Under the handle of a paint spray gun sits the valve that sets the total air. You are designing its spindle.

Count from the inner end of the valve body, outwards positive. The body has an M8 x 0.75 thread to 8 mm and a 6.8 mm bore from there to 13 mm, where it ends. Inwards lies an 11 mm port, 8 mm deep. Its floor holds the seat, the edge of an 8 mm hole. Air enters through the port's side by a 5 mm drilling, centred 4.5 mm inwards, which the open valve must not choke.

The finger knob has a 6.00 mm blind bore, 9 mm deep, and goes on last, for good. Its face should stay at least 4 mm clear of the valve body. No more than three turns from shut to open; no leak at 7 bar; the setting must stay put, and the spindle must not come out under pressure. We make 8,000 guns a year.

The distance from the seat to the knob makes this a long spindle, 34.3 mm, turned from 6061-T6 and anodised 10 µm.

A 9.4 mm head reaches inwards and ends in a 90° cone for the 8 mm seat. The head leaves 0.8 mm all round in the port, or 26 mm², against the drilling's 20 mm². With 2 mm of lift the cone opens about 33 mm². The 2 mm is 2.7 turns. But the drilling comes out beside the open head, and past a plain one its air can't use the whole ring at once. Some 10 mm of the drilling's rim faces the 0.8 mm gap, which passes 8 mm²; the rest opens past the cone, with about 8 mm² more. That makes 16 mm², so a plain head chokes the air by a fifth. This one therefore has a groove from 1 to 4.8 mm inwards, 6.5 mm across at its root. It gives the air 8.5 mm² each way round the head, about 25 mm² with the way past the cone. The head's back meets the valve body when open, which keeps the spindle in.

A 5.2 mm groove at 10.5 mm takes a 1 mm O-ring, squeezed by 20%. It seals and gives the friction that holds the setting.

The outer end is 6.02 mm across, measured over the anodising, and 8 mm long, a press fit of 0.02 mm in the knob. Its shoulder at 19.5 mm sets the knob's place: 6.5 mm from the valve body when open, 4.5 mm when shut.

A much tighter press would do harm. 0.06 mm is 1% of the bore, and 6061-T6, of which the knob is made too, yields at 0.4%. Pressing it home would take about 6 kN, which is all that the 5.2 mm neck at the O-ring groove bears before it yields. The press of 0.02 mm takes about 2.5 kN and still holds some 7 N·m, far more than fingers give.

CAD program (CadQuery, mm):

```python
"""Flow spindle."""

import cadquery as cq

VALVE_LIFT = 2
PORT_DEPTH = 7.5
FLOW_SEAT = 15.5
FLOW_SEAT_D = 8
SPINDLE_D = 6.74
SPINDLE_GROOVE = 10.5
SPINDLE_ROOT = 5.2
HEAD_GROOVE = (-4.8, 3.8, 6.5)  # z, width, root d: leads the drilling's air round the open head


def spindle(seat, seat_d, head, tail):
    """A cone that meets its seat after VALVE_LIFT, a head that stops on the valve body, a fine M8 thread and an O-ring groove."""
    touch = PORT_DEPTH + VALVE_LIFT - seat
    outside = [(touch - 0.8, seat_d - 1.6), (touch + (head - seat_d) / 2, head), (0, head), (0, 8), (5.3, 8), (5.9, SPINDLE_D), *tail]
    profile = [(0, outside[0][0]), *[(d / 2, z) for z, d in outside], (0, outside[-1][0])]
    body = cq.Workplane("XZ").polyline(profile).close().revolve(360, (0, 0), (0, 1))
    for z, width, d in [HEAD_GROOVE, (0, 1.3, 7), (SPINDLE_GROOVE, 1.3, SPINDLE_ROOT)]:
        groove = cq.Workplane("XY", origin=(0, 0, z)).circle(d / 2 + 5).circle(d / 2).extrude(width)
        body = body.cut(groove)
    return body


FLOW_SHOULDER = 19.5
FLOW_END = 27.5
PRESS_D = 6.02  # over the anodising, for the knob's 6.00 bore

result = spindle(FLOW_SEAT, FLOW_SEAT_D, 9.4, [(FLOW_SHOULDER, SPINDLE_D), (FLOW_SHOULDER, PRESS_D), (FLOW_END - 0.5, PRESS_D), (FLOW_END, 5.4)])
```
